- Shields a young rider from the front wheel of a tricycle.
- Datum: the front axle, with z up the fork and x forward.
- Wheel: 150 mm radius, tyre 18 mm wide.
- Cover the wheel from about 80 mm ahead of the axle, over the top, and down behind to about axle height.
- The fork's crown crosses above the wheel from x −34 to −8, with its underside at z 197. The legs are 70 mm apart inside.
- It can be welded to the crown and to a 1.5 mm upright web below it, at x −29.
- A child's hand may push the free tail sideways with 15 N; edges will be touched.
- Quantity: a single piece.

The tail hangs free for some 240 mm behind the web, so the section has to be stiff in thin sheet. I use 0.91 mm mild steel, pressed from a cut strip over a punch.

It is 44 mm wide, with a raised crown between two flanks, about 17 mm deep in all. A crease 12.5 mm either side of the middle separates them. This depth stiffens the tail; it should bear about 19 N sideways, still to be tested.

The top face has a 188 mm radius about a point 22 mm ahead of the axle and 12 mm above it. The guard therefore passes just under the crown and touches its front edge for a weld. It closes in on the tyre toward the tail, where about 16 mm remains in the middle and 13 mm at the creases. Set 8 mm further forward, it would leave only 7 to 8 mm there, which can trap a child's finger: a gap beside a driven wheel should be under 5 mm or over 12 mm. The guard lies about 1 mm higher at the web for this, so I ask the web's designer to cut it that much shallower.

Both ends are trimmed to tongues with 36 mm corners. All trimmed edges are brushed round, as hands reach them.

CAD program (CadQuery, mm):

```python
"""Mudguard.

The origin is the centre of its 188 mm radius, not the axle; once fitted, it lies 22 mm ahead of the axle and 12 mm above it. z runs through the middle of its length, and leans 35 degrees back from the fork's z once fitted.
"""

from math import asin, atan2, cos, degrees, radians, sin, sqrt
import cadquery as cq

GUARD_T = 0.91
GUARD_R = 188
TRIM_R = 0.3  # the trimmed edges are brushed round instead of hemmed
GUARD_W, GUARD_FROM, GUARD_TO, GUARD_TIP_R = 44, 70, 180, 36
GUARD_CROWN_R, GUARD_FLANK_R, GUARD_CREASE_Y, GUARD_CREASE_R = 16, 24, 12.5, 3


def polar(angle, length=1):
    return cq.Vector(cos(radians(angle)), sin(radians(angle))) * length


def guard_radius(y):
    """The radius of the mudguard's top face, y to the side of its middle."""
    def sag(r, run):
        return r - sqrt(r**2 - run**2)

    return GUARD_R - sag(GUARD_CROWN_R, min(abs(y), GUARD_CREASE_Y)) - max(sag(GUARD_FLANK_R, y) - sag(GUARD_FLANK_R, GUARD_CREASE_Y), 0)


def guard_section(skin):
    """The ends and middles of the arcs that lie skin inside the mudguard's top face: a raised crown between two flanks."""
    crown, flank = cq.Vector(0, GUARD_R - GUARD_CROWN_R), cq.Vector(0, guard_radius(GUARD_FLANK_R))
    reach, apart = GUARD_CROWN_R + GUARD_CREASE_R, (crown - flank).Length
    rise = degrees(asin(((GUARD_FLANK_R + GUARD_CREASE_R) ** 2 - reach**2 - apart**2) / (2 * reach * apart)))  # from the crown's centre to the crease's
    crease = crown + polar(rise, reach)
    lean = degrees(atan2(crease.y - flank.y, crease.x))  # from the flank's centre to the crease's
    side = [
        crown + polar(rise, GUARD_CROWN_R - skin),
        crease - polar((rise + lean) / 2, GUARD_CREASE_R + skin),
        flank + polar(lean, GUARD_FLANK_R - skin),
        flank + polar(lean / 2, GUARD_FLANK_R - skin),
        flank + polar(0, GUARD_FLANK_R - skin),
    ]
    return [(-p.x, p.y) for p in reversed(side)] + [(0, GUARD_R - skin)] + [(p.x, p.y) for p in side]


half_sweep, edge = (GUARD_TO - GUARD_FROM) / 2, guard_radius(GUARD_W / 2)

top, under = guard_section(0), guard_section(GUARD_T)[::-1]
section = cq.Workplane("YZ").moveTo(*top[0])
for middle, end in zip(top[1::2], top[2::2]):
    section = section.threePointArc(middle, end)
section = section.lineTo(*under[0])
for middle, end in zip(under[1::2], under[2::2]):
    section = section.threePointArc(middle, end)
guard = (
    section.close()
    .revolve(2 * half_sweep, (0, 0), (1, 0))
    .rotate((0, 0, 0), (0, 1, 0), -half_sweep)
)

# the sides are trimmed to an arc, and both ends to a tongue
x, z = edge * sin(radians(half_sweep)), edge * cos(radians(half_sweep))
trim = (
    cq.Workplane("XZ")
    .moveTo(x, z)
    .threePointArc((0, edge), (-x, z))
    .lineTo(-2 * x, 2 * z)
    .lineTo(2 * x, 2 * z)
    .close()
    .extrude(GUARD_W, both=True)
    .edges("|Y")
    .edges("<Z")
    .fillet(GUARD_TIP_R)
)
guard = guard.intersect(trim)
guard = guard.faces("%CYLINDER").edges("not |Y").fillet(TRIM_R)

result = guard
```
